Design the slow wheel and hub of a sliding gear unit in a capstan. It slides 22 mm on a 20 mm shaft with a 6 mm feather key standing 2.5 mm proud. In slow it meshes with a 14-tooth pinion, module 1.5, shift +0.3, 13.5 mm wide and 45 mm away, at 3.29:1. From its front face at 0, the wheel has 13.5 mm; a 4.8 mm fork blade with a 37 mm opening works between 13.5 and 19; a 37-tooth wheel with a 32 mm bore sits on the hub from 19 to 26.5. The wheel enters mesh front face first, at standstill. A light ball detent holds the unit against shocks, so weight counts. Stall torque is 151 N m, in grease; 2,000 a year.

At 3.29:1 and 45 mm the wheel has 46 teeth, shifted -0.3. The 5.5 mm fork gap leaves no run-out for a hob, so this piece carries only the slow teeth, and the other wheel is cut apart and welded on. The bore is finished after that, so the weld can't leave it distorted.

The hub is 35 mm under the fork, 1 mm clear of its opening, and 31.96 mm under the second wheel. The keyway leaves 2.8 mm of wall there.

The front tooth ends are chamfered and ground to a roof with 40 degree slopes, so that they find their gaps. A ring 10 mm wide and 8.5 mm deep is milled from the front face to spare the detent; 5 mm of web remains. Case-hardened 16MnCr5 serves the teeth and the sliding keyway.

The model, in FreeCAD:

```python
"""Cluster, z along its shaft: the front face, the brief's 0, is at z = 48 here."""

import FreeCAD as App
import Part
from FreeCAD import Vector
from math import acos, atan2, cos, degrees, radians, sin, tan


def polar(r, angle, about=(0, 0)):
    return about[0] + r * cos(radians(angle)), about[1] + r * sin(radians(angle))


def heading(a, b):
    return degrees(atan2(b[1] - a[1], b[0] - a[0]))


SLOW_WHEEL = (1.5, 46, -0.3)
BACKLASH = 0.08  # off each gear's teeth
ROOF, ROOF_W = 40, 2  # slope and width of the two facets that point a tooth which slides into mesh
OUT = (0, 0)
FEATHER_KEY = (6, 6, 45, 3.5, 20, 71.5)
SLOW_Z = 48
SLOW_FACE = 13.5
FAST_FACE = 7.5
GROOVE = 5.5
CLUSTER_END = SLOW_Z + SLOW_FACE + GROOVE + FAST_FACE
BLADE_Z = SLOW_Z + SLOW_FACE


def tip_d(gear):
    return gear[0] * (gear[1] + 2 + 2 * gear[2])


def addendum(gear):
    return gear[0] * (1 + gear[2])


def root_r(gear):
    return tip_d(gear) / 2 - 2.25 * gear[0]


def around(tool, count, start=0):
    """Copies of a tool, evenly spaced about z from the angle start."""
    return [tool.rotated(Vector(0, 0, 0), Vector(0, 0, 1), start + 360 * i / count) for i in range(count)]


def tooth_points(gear, face, way):
    """What is ground off the teeth's ends at z = face, which looks along way, so that each ends in a roof and finds its gap."""
    rise = ROOF_W * tan(radians(ROOF))
    profile = [(-ROOF_W, -rise), (0, 0), (ROOF_W, -rise), (ROOF_W, 1), (-ROOF_W, 1), (-ROOF_W, -rise)]
    outline = Part.makePolygon([Vector(root_r(gear) + 0.1, y, face + way * z) for y, z in profile])
    facets = Part.Face(outline).extrude(Vector(2.25 * gear[0], 0, 0))
    return around(facets, gear[1])


def tangent_arc(edge, end):
    """An arc that carries on smoothly from the end of an edge to a point."""
    start = edge.valueAt(edge.LastParameter)
    tangent = edge.tangentAt(edge.LastParameter)
    tangent.normalize()
    chord = end - start
    length = chord.Length
    chord.normalize()
    toward = tangent + chord
    middle = start + toward * (length / 2 / toward.dot(chord))
    return Part.Arc(start, middle, end).toShape()


def tooth_gaps(gear, start, end):
    """What the hob cuts from a blank: 20 degree involute gaps, with a tooth on +x."""
    m, teeth, shift = gear
    base, root, tip = m * teeth / 2 * cos(radians(20)), root_r(gear), tip_d(gear) / 2 + 0.1
    involute = lambda a: degrees(tan(a) - a)
    half = 90 / teeth - degrees((2 * shift * m * tan(radians(20)) - BACKLASH) / (m * teeth)) - involute(radians(20))
    low = max(base, root + 0.4 * m)
    flank = [polar(r, half + involute(acos(base / r))) for r in (low, (low + tip) / 2, tip)]
    foot = polar(root, heading(OUT, flank[0]) - degrees(0.3 * m / root))

    inner, middle, outer = [Vector(x, y, start) for x, y in flank]
    flank_edge = Part.Arc(outer, middle, inner).toShape()
    side = [
        Part.makeLine(Vector(tip + 1, 0, start), outer),
        flank_edge,
        tangent_arc(flank_edge, Vector(foot[0], foot[1], start)),
    ]
    floor = Part.makeLine(Vector(foot[0], foot[1], start), Vector(foot[0], -foot[1], start))
    other_side = [edge.mirror(Vector(0, 0, 0), Vector(0, 1, 0)) for edge in reversed(side)]
    gap = Part.Face(Part.Wire(side + [floor] + other_side)).extrude(Vector(0, 0, end - start))
    return around(gap, teeth, 180 / teeth)


def keyway_top(key):
    return key[4] / 2 - key[3] + key[1] + 0.3


def hub_keyway(key, play=0):
    width = key[0] + play
    return Part.makeBox(keyway_top(key), width, 200, Vector(0, -width / 2, key[5] - 100))


CLUSTER_HUB, CLUSTER_SEAT, DISH_R, DISH_W, DISH_DEPTH = 35, 32, 22.5, 10, 8.5  # the dish lightens what hangs on the detent


def cluster_blank(lead=0.5, bore_lead=0.6):
    """The turned blank, with both mouths of its bore chamfered."""
    tip, hub, seat, bore = tip_d(SLOW_WHEEL) / 2, CLUSTER_HUB / 2, (CLUSTER_SEAT - 0.04) / 2, FEATHER_KEY[4] / 2
    point = addendum(SLOW_WHEEL)
    profile = [
        (bore + bore_lead, SLOW_Z),
        (tip - point, SLOW_Z),
        (tip, SLOW_Z + point),
        (tip, BLADE_Z),
        (hub, BLADE_Z),
        (hub, BLADE_Z + GROOVE),
        (seat, BLADE_Z + GROOVE),
        (seat, CLUSTER_END - lead),
        (seat - lead, CLUSTER_END),
        (bore + bore_lead, CLUSTER_END),
        (bore, CLUSTER_END - bore_lead),
        (bore, SLOW_Z + bore_lead),
        (bore + bore_lead, SLOW_Z),
    ]
    outline = Part.makePolygon([Vector(r, 0, z) for r, z in profile])
    return Part.Face(outline).revolve(Vector(0, 0, 0), Vector(0, 0, 1), 360)


dish = Part.makeCylinder(DISH_R + DISH_W / 2, DISH_DEPTH, Vector(0, 0, SLOW_Z)).cut(
    Part.makeCylinder(DISH_R - DISH_W / 2, DISH_DEPTH, Vector(0, 0, SLOW_Z))
)
dish = dish.makeFillet(1, [e for e in dish.Edges if e.CenterOfMass.z > SLOW_Z + DISH_DEPTH - 0.01])

cluster = (
    cluster_blank()
    .cut(hub_keyway(FEATHER_KEY, 0.1))
    .cut(tooth_gaps(SLOW_WHEEL, SLOW_Z, BLADE_Z))
    .cut(tooth_points(SLOW_WHEEL, SLOW_Z, -1))
    .cut(dish)
    .removeSplitter()
)

result = cluster
Part.show(result)
```
